In a valve actuator, a long arm on each piston is pushed sideways toward the wall of its 54 mm bore, and pads between arm and wall have to carry that load while the piston slides 32 mm. Each pad lies on a flat seat 24.4 mm from the bore's axis, square to the radius there; the seat is 12.2 mm long along the bore, is open across it, and has a 3 mm hole, 3 mm deep, in its middle. With four pads to an actuator and 24,000 a year, each must stand about 1,230 N on a stuck valve, from −20 to +80 °C, greased once, and must stay on the arm while the piston is fitted.

The seat is square to the radius, so the wall presses the pad straight on to it, and whatever holds the pad carries none of that load. A peg is enough: 3.1 mm across for a light press in the 3 mm hole, and 2.5 mm long, so it never bottoms.

The pad is 12 mm long, which leaves 0.2 mm in the seat, and 7 mm wide. At 1,230 N that gives 1,230 / (12 × 7) = 15 MPa, which I accept in acetal because a stuck valve is rare and the motion slow.

The outer face is curved to a radius of 26.9 mm, nearly the bore's 27 mm, so the load spreads over the width and not along a line. At its middle the pad is 2.5 mm thick and leaves 0.1 mm to the wall.

The sides taper by 1° so that it leaves the mould. The gate sits on a long side, where the seat is open and a small vestige can't lift the pad.

CAD program (build123d, mm):

```python
"""Piston pad. Acetal pad that the bore presses square on to its seat. Its peg, toward +Y, only keeps it on the piston.

The origin is in the middle of the seat; the bore's axis runs along X, at Y = 24.4."""

from build123d import *

BORE_D = 54
GUIDE_PLAY = 0.2
PAD_R = 24.4
PAD_L, PAD_H = 12, 7
PEG_D, PEG_L, PEG_PRESS = 3, 2.5, 0.1

with BuildPart() as pad:
    with BuildSketch(Plane.XZ):
        RectangleRounded(PAD_L, PAD_H, 0.6)
    extrude(amount=BORE_D / 2 - PAD_R + 1, taper=1)
    with Locations((0, PAD_R, 0)):
        Cylinder(BORE_D / 2 - GUIDE_PLAY / 2, 2 * PAD_L, rotation=(0, 90, 0), mode=Mode.INTERSECT)
    with BuildSketch(Plane.XZ):
        Circle((PEG_D + PEG_PRESS) / 2)
    extrude(amount=-PEG_L)
    chamfer(pad.edges().group_by(Axis.Y)[-1], 0.3)

result = pad.part
```
